- Two of these hold a small gearmotor's mounting plate at a fixed distance behind a wall, in line with the screw that the motor drives.
- Datum: the wall's rear face. The plate's near face must stand 46 mm behind it.
- Both wall and plate have round seats of 7 mm, 2.5 mm deep in the wall and 2.2 mm in the plate, 25.5 mm to each side of the motor's middle. Behind its seats the wall may be tapped, and the plate drilled.
- The motor, 37 mm across, lies beyond the plate. A coupling of 16 mm turns between the pillars. Also between them, a boss on the wall, 40 mm square and centred between the seats from side to side, stands 9 mm out behind the datum.
- Load: 1.1 N m of motor torque, which is 22 N sideways on each pillar, plus a motor of 0.35 kg.
- Dry, inside a closed housing.
- 200 a year.

The pillar sets a distance and keeps two pieces in line, so its end faces and pilots matter most. Its outside needs no turning, but it can't be much thicker: at 10 mm across it clears the wall's boss by 25.5 - 20 - 5 = 0.5 mm. It is a length of drawn 10 mm aluminium bar, drilled through and turned at both ends, with no finish in a dry housing.

Between the shoulders it measures 46 mm. At each end a pilot of 6.95 mm, 2 mm long, enters the 7 mm seat. It stays short of the bottom, so the shoulder does the locating. The pilots keep the motor on the screw's axis, which a screw in a clearance hole wouldn't.

A 4.5 mm bore lets one long M4 screw clamp plate, pillar and wall together. That avoids threads in both ends of the pillar.

Bending is slight: 22 N x 46 mm is at most 1 N m, and on a 10 mm bar with that bore it gives about 11 MPa. Two such pillars leave the 16 mm coupling open to a key from the side.

CAD program (FreeCAD, mm):

```python
"""Grip pillar."""

import FreeCAD as App
import Part
from FreeCAD import Vector

CLEAR = {2: 2.4, 3: 3.4, 4: 4.5, 5: 5.5, 6: 6.6, 6.35: 6.8, 8: 9}
RUN = 0.05
BULKHEAD_X = 146
BULKHEAD_T = 10
GRIP_MOTOR_X = 206
PLATE_T = 4
PILLAR_D = 10
PILOT = (7, 2)
GRIP_PILLAR = GRIP_MOTOR_X - PLATE_T - BULKHEAD_X - BULKHEAD_T


def half_section(*corners):
    """Half the section of a turned piece from (diameter, z) corners; a third figure is a chamfer."""
    corner_points = [Vector(c[0] / 2, 0, c[1]) for c in corners]
    points = []
    for i, c in enumerate(corners):
        p = corner_points[i]
        if len(c) == 3:
            for q in (corner_points[i - 1], corner_points[(i + 1) % len(corners)]):
                points.append(p + (q - p).normalize() * c[2])
        else:
            points.append(p)
    return Part.Face(Part.makePolygon(points + [points[0]]))


def turned(*corners):
    return half_section(*corners).revolve(Vector(0, 0, 0), Vector(0, 0, 1), 360)


length = GRIP_PILLAR

d, pilot = PILOT[0] - RUN, PILOT[1]

result = turned((CLEAR[4], -pilot), (d, -pilot, 0.3), (d, 0), (PILLAR_D, 0), (PILLAR_D, length), (d, length), (d, length + pilot, 0.3),
    (CLEAR[4], length + pilot))
Part.show(result)
```
